Two short rods guide the vertical slide of a desktop router. They stand between the arms of a glass-filled nylon carriage and are put in once, for good.

- Each rod carries two ball bushings, 8 mm bore, 17 mm between centres, rolling directly on it.
- Lower arm: a seat 6 mm deep, its floor pierced by a 5.5 mm hole for a drift, should a rod ever have to come out. Upper arm: a through hole in a plate about 5 mm thick. Both are 7.94 mm wide. From the lower seat's floor to the upper arm's top face is 94 mm; nothing may stand above that face.
- The rod goes in from above, through the bushings.
- A 20 N sideways cut at the tool tip, 78 mm below the bushings' middle and 44 mm ahead of the rods, loads each rod with a couple of 780 N mm, 10 N sideways and 24 N fore or aft.
- When the slide is driven into the lower arm, the arms are pushed apart with 59 N per rod.
- Number a year: 20,000.

The rod has two jobs: a hard track for the balls, and a tie between two plastic arms. Hardened shaft steel does the first. For the second, a plain press fit is doubtful, because nylon relaxes with time and 59 N tries to pull the rod out of its seat.

So each end has two turned grooves, 0.8 mm wide and 0.3 mm deep, centred 1.6 and 3.2 mm from the end. Both lie within even the thinner arm. The rod is 0.06 mm larger than its seats, and the squeezed nylon sets into the grooves. No screws or threads are needed.

The length of 94 mm brings the top flush with the arm when the rod meets its floor. Chamfers of 0.5 mm lead it through the bushings and into the seats.

Bending is small over the 94 - 6 - 5 = 83 mm between the seats. Sideways it is at most 780 + 10 x 83 / 4 = 990 N mm, fore and aft 24 x 83 / 4 = 500 N mm. Together that is 1,110 N mm, which on an 8 mm rod (50 mm³) gives 22 MPa.

The part in CadQuery (millimetres):

```python
"""Z rod, upright. The origin is its middle; the end on the lower seat's floor is at z = -47."""

import cadquery as cq

LEAD_IN = 0.5
Z_ROD = 8
Z_ROD_FLOOR = 2
BARBS, BARB_WIDTH, BARB_DEPTH = (1.6, 3.2), 0.8, 0.3  # grooves for the nylon to set into; their middles are measured from each end
CARRIAGE_HEIGHT = 96
diameter = Z_ROD
length = CARRIAGE_HEIGHT - Z_ROD_FLOOR

rod = cq.Workplane("XY").cylinder(length, diameter / 2).faces("|Z").edges().chamfer(LEAD_IN)

for s in (-1, 1):
    for z in BARBS:
        groove = (
            cq.Workplane("XY", origin=(0, 0, s * (length / 2 - z)))
            .circle(diameter)
            .circle(diameter / 2 - BARB_DEPTH)
            .extrude(BARB_WIDTH / 2, both=True)
        )
        rod = rod.cut(groove)

result = rod
```
